This shaft joins the two wheels of a push-along pet toy and cocks its treat plunger once a turn. Take the axle line and the toy's middle as datum.

It turns in plain 4.3 mm bearings at x = ±39. The wheel hubs take its ends from x = ±44.1 to ±72.5, and must not slip at 31 N·mm.

In the middle, within 3.1 mm either side, hang two hooks, fore and aft. At rest their faces lie 1.0 mm above the axle line, from 3 to 9.5 mm off the vertical centreline. The shaft must press the descending side's hook down about 8 mm against 4 N, then slip off it. The plunger hits a stop at 9.6 mm and must not be driven into it.

A hand on the toy puts 125 N on each wheel at x = ±60, or up to 250 N on one, but a stop catches the hub after 0.5 mm. Damp, no grease. 30,000 a year.

One length of 4 mm steel wire, bent and zinc plated, makes shaft, crank and wheel drive together.

The throw is 6 mm. The wire's underside then reaches 8 mm below the axle line, so a hook that starts 1 mm above it goes down 9.0 mm at most, short of the 9.6 mm stop. The pin starts to slip off when its centre is 3 mm from the centreline, and lets go after about 8.3 mm.

The crank pin is straight for 12 mm, enough for both hooks. Its legs slope at 30° with 8 mm bend radii, which the wire takes easily, and they are straight again well before the bearings.

The last 10 mm at each end is pinched to 1.6 × 7.84 mm, the same area as the round wire. These flats carry the torque into the hubs without a pin or key.

CAD program (CadQuery, mm):

```python
"""Crankshaft."""

import math
import cadquery as cq

TYRE_W = 29
TRACK = 120
WHEEL_X = (TRACK - TYRE_W) / 2  # inboard face of a tyre
WEB_T = 2
WIRE_D, THROW, CRANK_PIN_L, CRANK_ANGLE, CRANK_BEND_R = 4, 6, 12, 30, 8
CRANK_END = WHEEL_X + TYRE_W - WEB_T
FLAT_L, FLAT_W, FLAT_T, FLAT_RUN = 10, 1.96 * WIRE_D, 0.4 * WIRE_D, 1.2 * WIRE_D  # pinched ends that carry the torque


def tan(degrees):
    return math.tan(math.radians(degrees))


knee = CRANK_PIN_L / 2 + CRANK_BEND_R * tan(CRANK_ANGLE / 2)
flat_x = CRANK_END - FLAT_L
round_x = flat_x - FLAT_RUN
right = [(knee, -THROW), (knee + THROW / tan(CRANK_ANGLE), 0), (round_x, 0)]

arcs = [
    cq.Edge.makeCircle(WIRE_D / 2, cq.Vector(0, 0, 0), cq.Vector(0, 0, 1), start, start + 90)
    for start in range(45, 360, 90)
]
disc = cq.Face.makeFromWires(cq.Wire.combine(arcs)[0]).clean()
disc = disc.moved(cq.Plane.named("YZ", (round_x, 0, 0)).location)
flat = cq.Workplane("YZ", origin=(flat_x, 0, 0)).rect(FLAT_T, FLAT_W)
end = cq.Workplane(obj=cq.Solid.makeLoft([disc.outerWire(), flat.val()], True))
end = end.union(flat.extrude(FLAT_L)).rotate((0, 0, 0), (1, 0, 0), 180)

points = [(-x, z) for x, z in reversed(right)] + right
path = cq.Wire.makePolygon([cq.Vector(x, 0, z) for x, z in points]).fillet(CRANK_BEND_R)
crank = (
    cq.Workplane("YZ", origin=(-round_x, 0, 0))
    .circle(WIRE_D / 2)
    .sweep(path)
    .union(end)
    .union(end.rotate((0, 0, 0), (0, 0, 1), 180))
)

result = crank
```
